A small servo motor drives its gear train through this pinion, at up to 22,700 rpm and 0.0096 N m at stall. Measured from the motor's mounting face, the 1.5 mm h6 shaft ends at 3.2 mm and the motor's boss at 1.0 mm; the housing leaves a 4 mm bore round the pinion, closed at 3.5 mm. The pinion turns a brass wheel of 43 teeth, module 0.3, 20 degree pressure angle, profile shift -0.4, on 7.8 mm centres. That wheel's face lies from 2.0 to 3.0 mm and can lift by 0.15. The mesh is greased, and 20,000 pinions are needed a year.

Centres of 7.8 mm at module 0.3 make 52 teeth in all, so the pinion has nine. The thin wall over the shaft is the difficulty. Without profile shift the root circle is 1.95 mm, and only 0.23 mm would remain round the bore. A shift of +0.4, which matches the wheel's -0.4, raises the root to 2.19 mm and the wall to 0.35 mm. The tips then measure 3.54 mm and clear the housing by 0.23.

The bore is 1.485 mm, a press fit on the shaft, with a 0.1 mm chamfer at both ends. I use 42CrMo4 bar that is already tempered, which bears the press in so thin a wall and needs no hardening after hobbing. The teeth are 1.8 mm long and end flush with the shaft, so they cover the wheel's face even when it lifts.

The part in CadQuery (millimetres):

```python
"""Motor pinion. z = 0 is its end towards the motor, 1.4 mm above the motor's mounting face."""

import math
import cadquery as cq

MOTOR_PINION = (0.3, 9, 0.4)
PRESSURE_ANGLE = 20
PINION_THINNING = 0.01
EDGE_BREAK = 0.1
MOTOR_PINION_L = 1.8
MOTOR_PINION_BORE = 1.485


def tan(degrees):
    return math.tan(math.radians(degrees))


def polar(radius, degrees):
    return radius * math.cos(math.radians(degrees)), radius * math.sin(math.radians(degrees))


def tip_d(gear):
    module, teeth, shift = gear
    return module * (teeth + 2 + 2 * shift)


def root_d(gear):
    module, teeth, shift = gear
    return module * (teeth - 2.5 + 2 * shift)


def base_d(gear):
    return gear[0] * gear[1] * math.cos(math.radians(PRESSURE_ANGLE))


def half_tooth(gear, radius, thinning):
    """Half the angle that a tooth takes up at this radius."""
    module, teeth, shift = gear
    involute = lambda angle: math.tan(angle) - angle
    at_pitch = (math.pi / 2 + 2 * shift * tan(PRESSURE_ANGLE) - thinning / module) / teeth
    return math.degrees(at_pitch + involute(math.radians(PRESSURE_ANGLE)) - involute(math.acos(min(base_d(gear) / 2 / radius, 1))))


def gear_outline(gear, thinning):
    """Involute teeth with round roots, one tooth on +x."""
    module, teeth, _ = gear
    tip, root, pitch = tip_d(gear) / 2, root_d(gear) / 2, 360 / teeth
    foot = max(base_d(gear) / 2, root + 0.3 * module)
    flank = [(r, half_tooth(gear, r, thinning)) for r in (foot + (tip - foot) * k / 4 for k in range(5))]
    outline = cq.Workplane("XY").moveTo(*polar(foot, -flank[0][1]))
    for at in (k * pitch for k in range(teeth)):
        rising, falling = [polar(r, at - a) for r, a in flank], [polar(r, at + a) for r, a in flank[::-1]]
        outline = (
            outline.spline(rising[1:], includeCurrent=True)
            .threePointArc(polar(tip, at), falling[0])
            .spline(falling[1:], includeCurrent=True)
            .threePointArc(polar(root, at + pitch / 2), polar(foot, at + pitch - flank[0][1]))
        )
    return outline.close()


bore = cq.Workplane("XY").circle(MOTOR_PINION_BORE / 2).extrude(MOTOR_PINION_L)

# the bore's two rims are the only edges centred on the axis
rims = cq.selectors.BoxSelector((-0.1, -0.1, -0.1), (0.1, 0.1, MOTOR_PINION_L + 0.1))

result = (
    gear_outline(MOTOR_PINION, PINION_THINNING)
    .extrude(MOTOR_PINION_L)
    .cut(bore)
    .edges(rims)
    .chamfer(EDGE_BREAK)
)
```
